Heights are from the underside of a 3 mm roof plate, down negative.

- Job: holds the upper bearing of a gimbal's upright axis under that plate.
- Bearing 6001 (12 x 28 x 8), fixed on a rotating stub, from -7 to -15. A round nut on top of it is 14 mm across and 2.5 high.
- The plate has four 5.5 mm holes on a 74 mm circle.
- Two M3 screws from the encoder above come down 12 mm from the axis, one each side, on the line through two opposite holes of those four, and end at -5.4.
- An encoder magnet on the stub works across a 1.25 mm gap to a chip that moves with the plate. If someone leans on the plate or lifts it, the gap may change by 0.4 mm at most.
- The stub widens to 32 mm across at -27.
- Side load 50 N, 63 rpm. Ten a year.

The bearing must hold the stub sideways but leave the plate a little free in height, and never enough to hurt the encoder. So the 28 mm seat is longer than the bearing. A shoulder stands 0.3 mm above the outer ring, and a circlip in a 29.4 mm groove 0.3 mm below it. Past that the bearing itself carries the push.

It is turned from 6061 in one piece: an 88 mm flange, 5 thick, and a 36 mm boss reaching down to -19. The boss keeps 3.3 mm of wall at the groove and stays 8 mm above the wide part of the stub.

The shoulder is relieved by 1 mm inside 24 mm, so only the outer ring can touch it. Above that a 17 mm bore clears the nut by 1.5 mm. The four M4 threads go through the flange. The two M3 threads for the encoder run out at the relief's edge.

The model, in build123d:

```python
"""Top housing. Its shoulder and circlip keep the top plate, and so the encoder's air gap, within TOP_FLOAT of the stub."""

import math
from build123d import *

PLATE = 3
LEAD = 0.5
B6001 = (12, 28, 8)
POST_L, LEG_L, POST_Z = 600, 120, 63
LOW_Z, TOP_Z = POST_Z + LEG_L, POST_Z + POST_L  # undersides of the plates
MID_Z = (LOW_Z + TOP_Z) / 2 + PLATE  # where the three axes meet
HUB_PCD = 74
HUB_FLANGE_D = 88
HUB_LIP_D = 24
TOP_BOSS_D, TOP_FLANGE_T, TOP_H, TOP_BORE, TOP_RELIEF = 36, 5, 19, 17, 1
TOP_SHOULDER = 18
TOP_FLOAT = 0.3
CIRCLIP_T = 1.2
GROOVE_D = 29.4
GROOVE_W = 1.3
HOLDER_ANGLE = 45
BOW_H = 204
SMALL_HOLES = 24
TOP_SEAT = MID_Z + BOW_H + TOP_SHOULDER - TOP_Z  # the top bearing's underside, from the top plate's
TOP_LIP, GROOVE_Z = -TOP_SEAT - B6001[2] - TOP_FLOAT, TOP_SEAT - TOP_FLOAT - CIRCLIP_T
DOWN = (Align.CENTER, Align.CENTER, Align.MAX)


def polar(radius, *angles):
    return [(radius * math.cos(math.radians(a)), radius * math.sin(math.radians(a))) for a in angles]


def half_section(*corners):
    """The half section of a turned piece. A corner is (diameter, z), or (diameter, z, chamfer)."""
    plain, points = [Vector(c[0] / 2, c[1]) for c in corners], []
    for k, (corner, here) in enumerate(zip(corners, plain)):
        beside = (plain[k - 1], plain[(k + 1) % len(plain)])
        points += [here + (p - here).normalized() * corner[2] for p in beside] if len(corner) > 2 else [here]
    with BuildSketch(Plane.XZ) as section:
        with BuildLine():
            Polyline(*points, close=True)
        make_face()
    return section.sketch


HUB_HOLES = polar(HUB_PCD / 2, 45, 135, 225, 315)
HOLDER_HOLES = polar(SMALL_HOLES / 2, HOLDER_ANGLE, HOLDER_ANGLE + 180)

seat, relief, groove_top = B6001[1], TOP_RELIEF - TOP_LIP, GROOVE_Z + GROOVE_W
with BuildPart() as housing:
    revolve(half_section((TOP_BORE, 0), (HUB_FLANGE_D, 0, LEAD), (HUB_FLANGE_D, -TOP_FLANGE_T, LEAD), (TOP_BOSS_D, -TOP_FLANGE_T), (TOP_BOSS_D, -TOP_H, LEAD),
                         (seat, -TOP_H, LEAD), (seat, GROOVE_Z), (GROOVE_D, GROOVE_Z), (GROOVE_D, groove_top), (seat, groove_top), (seat, -TOP_LIP),
                         (HUB_LIP_D, -TOP_LIP), (HUB_LIP_D, relief), (TOP_BORE, relief)), Axis.Z)
    with Locations(*HUB_HOLES):
        Cylinder(2, TOP_FLANGE_T, align=DOWN, mode=Mode.SUBTRACT)
    with Locations(*HOLDER_HOLES):
        Cylinder(1.5, TOP_LIP, align=DOWN, mode=Mode.SUBTRACT)

result = housing.part
```
